- Holds the two plastic halves of an ophthalmoscope head shut round its metal base, and must not work loose.
- Heights are from the head's foot. The base has an M20 x 0.75 thread from 11.3 to 14.1 mm, a plain 19 mm stem from 11.3 down to 8.7 mm, and a 21.4 mm body below.
- The halves form a collar above the thread: radius 10.09 mm at height 14.1, 10.24 mm at 16.5, then a level land out to 10.9 mm.
- For assembly the ring must first wait entirely between heights 8.7 and 14.1, so that the halves can close.
- A push at the brow loads the neck with 3.1 N m.
- Turned by hand; must enter a 25 mm cradle.
- Quantity: 50,000 a year.

Two jobs share one bore: a thread that pulls up and a cone that pulls in. The ring is 5.4 mm high, which just fits the waiting space on the stem. The lower 3 mm is threaded. Above that the bore opens from 10.05 to 10.2 mm radius, 0.04 mm smaller than the collar. In the last turn it draws the halves together, and the grip locks the ring by friction. If the ring did all the stretching, the strain would be 0.04 / 10.1 = 0.4%, which glass-filled nylon takes.

PA6 with 30% glass is moulded to a blank, then bored and threaded in soft jaws, since the cone needs closer sizes than the mould gives. At 22.4 mm across it clears the cradle. Ninety-six fine grooves, 0.25 mm deep, give the fingers grip, and the lower edge is bevelled.

The model, in CadQuery:

```python
"""Retaining ring. Its own foot is z = 0; screwed tight, that lies 11.1 mm above the head's foot."""

import math

import cadquery as cq

DRAFT = 0.6
NECK = (16.5, 11.6, 11.3, 3.9, 20, 11, 80)
THREAD_D = 20
GROOVE_Z = 14.1
RING_D, RING_Z, RING_BEVEL, RING_RIBS, RIB_DEPTH = 22.4, 11.1, 0.8, 96, 0.25
RING_H = NECK[0] - RING_Z
SKIRT_R = (10.05, 10.2)


def polar(radius, angle):
    return radius * math.cos(angle), radius * math.sin(angle)


def fluted(z, diameter, count, inset=0):
    """The outline of a straight-ribbed grip with its vee grooves, drawn in by inset."""
    crest = diameter / 2 - inset
    root = diameter / 2 - RIB_DEPTH - inset * math.sqrt(2)
    # the groove's walls stand at 45 degrees to its radius and end on the crest circle
    run = (math.sqrt(2 * crest**2 - root**2) - root) / 2
    half = math.atan2(run, root + run)
    pitch = 2 * math.pi / count

    outline = cq.Workplane("XY", origin=(0, 0, z)).moveTo(*polar(crest, pitch / 2 - half))
    for i in range(count):
        a = (i + 0.5) * pitch
        outline = (
            outline.lineTo(*polar(root, a))
            .lineTo(*polar(crest, a + half))
            .threePointArc(polar(crest, a + pitch / 2), polar(crest, a + pitch - half))
        )
    return outline.close().val()


bore = THREAD_D

draw_in = (RING_H - RING_BEVEL) * math.tan(math.radians(DRAFT))
grip = cq.Solid.makeLoft(
    [
        fluted(RING_H, RING_D, RING_RIBS),
        fluted(RING_BEVEL, RING_D, RING_RIBS, draw_in),
    ]
)

bevel = (
    cq.Workplane("XZ")
    .polyline(
        [
            (0, 0),
            (RING_D / 2 - RING_BEVEL, 0),
            (RING_D / 2 - RIB_DEPTH - 0.1, RING_BEVEL),
            (0, RING_BEVEL),
        ]
    )
    .close()
    .revolve(360, (0, 0), (0, 1))
)

opening = (
    cq.Workplane("XZ")
    .polyline(
        [
            (0, 0),
            (bore / 2, 0),
            (bore / 2, GROOVE_Z - RING_Z),
            (SKIRT_R[0], GROOVE_Z - RING_Z),  # this cone draws the halves shut in its last turn, and its grip locks the ring
            (SKIRT_R[1], RING_H),
            (0, RING_H),
        ]
    )
    .close()
    .revolve(360, (0, 0), (0, 1))
)

result = cq.Workplane(obj=grip).union(bevel).cut(opening)
```
